For a guitar capo that a spring holds shut, 200,000 a year: the lever that presses on the back of the neck and is pulled open by two fingers.

- Datum: pivot axis, y along it from mid-width; angles with the capo shut.
- Turns 30° on a 6.44 mm journal between a boss at y = -3.9 and a 9.5 mm rivet head at y = 9.15. Jaw shake: 1 mm at most.
- The other lever's hub, 11 mm in radius, fills y = -7 to 7 and is open below.
- Spring coil round the pivot: 10.1 mm inside when wound. Its 2.6 mm leg, at y = -4.15, pushes the arm shut with 100 N, 19.5 mm out. Its long leg runs down the other handle at y = 5.5, and from 16.5 mm out turns in toward y = 3.3.
- Shut stop: rubber, 8.7 to 11.4 mm out on a 51° slope. Open stop: the other handle, 5.7 mm behind the pivot.
- String pad: 1.9 mm above the pivot, falling 16°.
- Neck pad: rubber, 1.5 mm thick and 13 mm wide, glued to this lever from 12.5 mm out on the arm to 49 mm out on the jaw. Necks with strings: 22 to 27 mm, centred 33 to 38 mm out.
- Fingers: 60 N, about 62 mm from the pivot.

Shake decides the pivot. An eye outside the hub has only 1.8 mm of bore, so a sleeve runs from it through the coil and makes the bearing 12.8 mm long. At 9.3 mm across its root, it clears the wound coil.

The lever is one A380 die casting, painted black, with the die pulling along the pivot. The spring leg's groove faces the rear handle, so it takes a small slide.

- The jaw's seat lies 22.7 mm below the pivot and rises 2.5° toward its tip when shut. On a middling neck it has turned nearly parallel to the string pad.
- Arm and jaw are a little over 4 mm thick. A 60 N pull puts about 60 MPa in the elbow.
- A rib under the arm carries the flat open stop, 12.5 to 16.5 mm from the pivot.
- The eye runs down the arm in a gusseted tail, which ties it to the arm.
- A low ridge parts two finger hollows, and the finger face falls away 10° to both sides.

The part in CadQuery (millimetres):

```python
"""Neck lever."""

from math import copysign, cos, radians, sin, sqrt, tan
import cadquery as cq

PIVOT_HEIGHT = 78
WIDTH = 14
HALF = WIDTH / 2
EDGE_R, ROOT_R = 0.8, 0.5
DRAFT, SHORT_DRAFT = 1.5, 3  # in the deep and the shallow half of each die
SWING = 30  # from the closed stop to the open stop
ROOM_R, ROOM_FILLET = 8.2, 1.2  # room for the coil
CHEEK = 1.3
BOSS_Y = -3.9
EYE, EYE_GAP, EYE_STEP = 2.8, 0.2, 1.9  # the neck lever's eye, proud on the far side, and the arm's step under it
TAIL, TAIL_TOP, TAIL_UNDER = 19, 93, 32  # the eye's tail down the arm, and the slopes of its gussets
SLEEVE_D, SLEEVE_DRAFT, SLEEVE_PLAY = 9.3, 1, 0.1  # runs from the eye right through the coil
BORE_D = 6.5
BORE_CHAMFER = 0.2
HEAD_PLAY = 0.15
RECESS_D, HEAD_SUNK = 10.3, 1  # in the eye, for the rivet's head
CAP_EDGE_R = 0.7
STRING_PARTING, NECK_PARTING = -HALF + CHEEK, HALF - 3.3
EYE_Y = HALF + EYE_GAP
HEAD_Y = EYE_Y + EYE - HEAD_SUNK + HEAD_PLAY
INSIDE_LEAN = 3
INSIDE = 6.2
ARM_SLOPE, ARM_TOP, ARM_UNDER = 51, 0.8, -3.7
JAW_SLOPE, JAW_TOP, JAW_UNDER, JAW_LENGTH = -2.5, -22.7, -26.9, 53.5
ELBOW_R, NOSE_R = 7, 1.3
CROWN = 10  # degrees at which the finger face falls away to both sides
RIB_SLOPE, RIB_UNDER, RIB_R = 54, -4.5, 14  # the rib under the arm's far side, which runs out into the elbow
STOP_FROM, STOP_TO, STOP_WIDTH = 12.5, 16.5, 2.8  # the open stop on the rib, beside the long leg
SHORT_SEAT, SEAT_ENTRY, SEAT_R = -2.7, 8.8, 2.5  # floor of the short leg's groove, and its way through the arm
WIRE_D = 2.6
COIL_END = 220
COIL_PLAY = 0.25
SHORT_LEG = 19.5


def slanted(angle):
    """Axes that fall to the left at this angle: (along from the pivot, above that line) gives (x, z)."""
    c, s = cos(radians(angle)), sin(radians(angle))
    return lambda along, above: (-along * c - above * s, -along * s + above * c)


def meet(angle_a, above_a, angle_b, above_b):
    """Where two slanted lines cross."""
    turn = radians(angle_b - angle_a)
    return slanted(angle_a)((above_b - above_a * cos(turn)) / sin(turn), above_a)


def across(y):
    """The sketch plane at y; it faces the near side."""
    return cq.Workplane("XZ", origin=(0, y, 0))


def outline(sketch, corners, inset=0):
    """A closed wire from corners (x, z, radius), moved inward by the inset."""
    points = [cq.Vector(x, z) for x, z, _ in corners]
    pairs = list(zip(points, points[1:] + points[:1]))
    sides = [(b - a).normalized() for a, b in pairs]
    way = copysign(1, sum(a.cross(b).z for a, b in pairs))
    arcs = []
    for i, point in enumerate(points):
        before, after, radius = sides[i - 1], sides[i], corners[i][2]
        turn = way * before.cross(after).z  # positive where the corner is convex
        bend = before.dot(after)
        point = point + (after - before) * (inset / turn)
        if radius:
            radius -= inset if turn > 0 else -inset
        reach = radius * abs(turn) / (1 + bend)
        middle = point + (after - before).normalized() * (radius * (sqrt(2 / (1 + bend)) - 1))
        arcs.append((point - before * reach, middle, point + after * reach))

    here = arcs[-1][2]
    sketch = sketch.moveTo(here.x, here.y)
    for first, middle, last in arcs:
        if (first - here).Length > 1e-6:
            sketch = sketch.lineTo(first.x, first.y)
        if (last - first).Length > 1e-6:
            sketch = sketch.threePointArc((middle.x, middle.y), (last.x, last.y))
        here = last
    return sketch.close()


def rise(length, angle=DRAFT):
    return length * tan(radians(angle))


def drafted(corners, y_from, y_to, angle, inset=0):
    """An outline drawn along y, narrowing by the draft angle."""
    start = outline(across(y_from), corners, inset).val()
    end = outline(across(y_to), corners, inset + rise(abs(y_to - y_from), angle)).val()
    return cq.Workplane(obj=cq.Solid.makeLoft([start, end], True))


def turned(corners):
    """A body turned about the pivot's axis, from corners (r, y, radius)."""
    return outline(cq.Workplane("XY"), corners).revolve(360, (0, 0, 0), (0, 1, 0))


arm = slanted(ARM_SLOPE)
jaw = slanted(JAW_SLOPE)
stop = slanted(90 - INSIDE_LEAN - SWING)  # open stop: the rib meets the inside of the rear handle
STOP_FACE = -INSIDE - rise(NECK_PARTING - STRING_PARTING)
FINGER_FACE = [  # from the jaw's nose, over two hollows and their ridge, to the handle's tip
    (*jaw(JAW_LENGTH, JAW_TOP), NOSE_R), (-42.9, -31, 16), (-43.1, -43, 8), (-44.3, -46, 5), (-44.4, -61, 45),
    (-52.2, -PIVOT_HEIGHT, NOSE_R)]
NECK_OUTLINE = [
    (*arm(0, ARM_TOP), 0),
    (*meet(ARM_SLOPE, ARM_TOP, JAW_SLOPE, JAW_TOP), ELBOW_R),
    *FINGER_FACE,
    (-48.3, -PIVOT_HEIGHT, 2.2), (-41.4, -63, 50), (-40.2, -46, 30), (-38.7, -37, 20),  # back of the front handle
    (*jaw(42.2, JAW_UNDER), 2)]
ELBOW = meet(ARM_SLOPE, ARM_UNDER, JAW_SLOPE, JAW_UNDER)
ARM_ROOT = [(*ELBOW, ELBOW_R + 4), (*arm(0, ARM_UNDER), 0)]
rib = slanted(RIB_SLOPE)
RIB = [(*meet(RIB_SLOPE, RIB_UNDER, JAW_SLOPE, JAW_UNDER), RIB_R), (*rib(0, RIB_UNDER), 0)]
STOP = [RIB[0], (*rib(STOP_TO + 2.5, RIB_UNDER), 3), (*stop(STOP_TO, STOP_FACE), 1), (*stop(STOP_FROM, STOP_FACE), 1),
        (*rib(STOP_FROM - 2, RIB_UNDER), 3), RIB[1]]
EYE_TOP = (TAIL_TOP + TAIL_UNDER) / 2 - 90  # slope at the middle of the eye's round, opposite the tail
EYE_TAIL = [(*meet(EYE_TOP, ROOM_R, TAIL_TOP, ROOM_R), ROOM_R),
            (*meet(TAIL_TOP, ROOM_R, ARM_SLOPE, ARM_TOP + 0.7), 5),
            (*arm(TAIL, ARM_TOP - 1), 1.5), (*arm(TAIL, ARM_UNDER), 1.5),
            (*meet(TAIL_UNDER, -ROOM_R, RIB_SLOPE, RIB_UNDER), 5),
            (*meet(TAIL_UNDER, -ROOM_R, EYE_TOP, ROOM_R), ROOM_R)]
SHORT_Y = STRING_PARTING + COIL_PLAY + WIRE_D / 2
EXIT_SLOPE = COIL_END - 90
SHORT_TIP = arm(SHORT_LEG, SHORT_SEAT - WIRE_D / 2)


def room(floor):
    """What is hollowed out of a lever for the coil, from the floor at this y outward."""
    return turned([(0, floor, 0), (ROOM_R, floor, ROOM_FILLET),
                   (ROOM_R + rise(WIDTH), floor - WIDTH, 0), (0, floor - WIDTH, 0)])


def short_seat():
    """The short leg's groove and its way through the arm's root, open toward +x as far as the pivot."""
    entry, end = slanted(EXIT_SLOPE)(0, SEAT_ENTRY), arm(SHORT_LEG + 1.5, SHORT_SEAT)
    profile = [(*entry, 0), (*meet(EXIT_SLOPE, SEAT_ENTRY, ARM_SLOPE, SHORT_SEAT), SEAT_R), (*end, ROOT_R),
               (0, end[1] - rise(-end[0], SHORT_DRAFT), 0), (0, entry[1] + rise(-entry[0], SHORT_DRAFT), 0)]
    left, right = -20, 10
    narrow, wide = [WIRE_D / 2 + COIL_PLAY + rise(x - SHORT_TIP[0]) for x in (left, right)]
    wedge = (
        cq.Workplane("XY")
        .polyline([(left, SHORT_Y - narrow), (right, SHORT_Y - wide), (right, SHORT_Y + wide), (left, SHORT_Y + narrow)])
        .close()
        .extrude(40, both=True)
    )
    return outline(across(SHORT_Y), profile).extrude(WIRE_D, both=True).intersect(wedge)


def beyond(a, b):
    """A sharp corner on the line from a through b, as far again past b."""
    return 2 * b[0] - a[0], 2 * b[1] - a[1], 0


def crown(side):
    """What comes off one edge of the finger face, so that the face falls away to that side."""
    y = side * NECK_PARTING
    profile = [beyond(FINGER_FACE[1], FINGER_FACE[0]), *FINGER_FACE[1:-1], beyond(FINGER_FACE[-2], FINGER_FACE[-1]),
               (-30, -110, 0), (-30, 10, 0)]
    kept = (
        drafted(profile, y, side * (HALF + 0.05), CROWN, inset=rise(NECK_PARTING - y) - 0.05)
        .faces(">Y" if side > 0 else "<Y").edges().fillet(EDGE_R)
    )
    return cq.Workplane("XY").box(25, HALF, 65).translate((-50, y + side * HALF / 2, -50)).cut(kept)


def eye_block():
    """The eye with its tail and gusset, drawn from the parting; the coil and the long leg lie under its overhang."""
    return drafted(EYE_TAIL, NECK_PARTING, EYE_Y + EYE, SHORT_DRAFT).faces(">Y").edges().fillet(CAP_EDGE_R)


def sleeve():
    """The neck lever's bearing, on which the coil lies."""
    r, tip = SLEEVE_D / 2, BOSS_Y + SLEEVE_PLAY
    return turned([(0, EYE_Y + 1, 0), (r + 1.5, EYE_Y + 1, 0), (r + 1.5, EYE_Y, 0), (r, EYE_Y, ROOM_FILLET),
                   (r - rise(EYE_Y - tip, SLEEVE_DRAFT), tip, 0), (0, tip, 0)])


def recess():
    """The sunk seat of the rivet's head."""
    r, top = RECESS_D / 2, EYE_Y + EYE
    return turned([(0, top, 0), (r, top, 0), (r - rise(HEAD_SUNK, 10), top - HEAD_SUNK, 0), (0, top - HEAD_SUNK, 0)])


def neck_lever_casting():
    profile, ribbed = NECK_OUTLINE + ARM_ROOT, NECK_OUTLINE + RIB
    eye = eye_block()
    far_side = (
        eye.intersect(across(EYE_Y).rect(100, 100).extrude(-EYE - 1))
        # under the eye the deep half's draft runs on
        .union(eye.intersect(drafted(ribbed, NECK_PARTING, EYE_Y, -DRAFT)))
        .union(drafted(ribbed, NECK_PARTING, HALF, SHORT_DRAFT).faces(">Y").edges().fillet(EDGE_R))
    )
    return (
        drafted(profile, NECK_PARTING, -HALF, DRAFT)
        .faces("<Y").edges().fillet(EDGE_R)
        .union(drafted(NECK_OUTLINE + STOP, NECK_PARTING, NECK_PARTING - STOP_WIDTH, DRAFT))
        .union(far_side)
        .cut(room(EYE_Y - EYE_STEP))
        .cut(short_seat())
        .cut(crown(-1))
        .cut(crown(1))
        .union(sleeve())
        .cut(recess())
    )


casting = neck_lever_casting()
d = BORE_D
y = HEAD_Y - HEAD_PLAY

result = (
    casting
    .copyWorkplane(cq.Workplane("ZX", origin=(0, y, 0)))
    .cskHole(d, d + 2 * BORE_CHAMFER, 90, WIDTH)
)
```
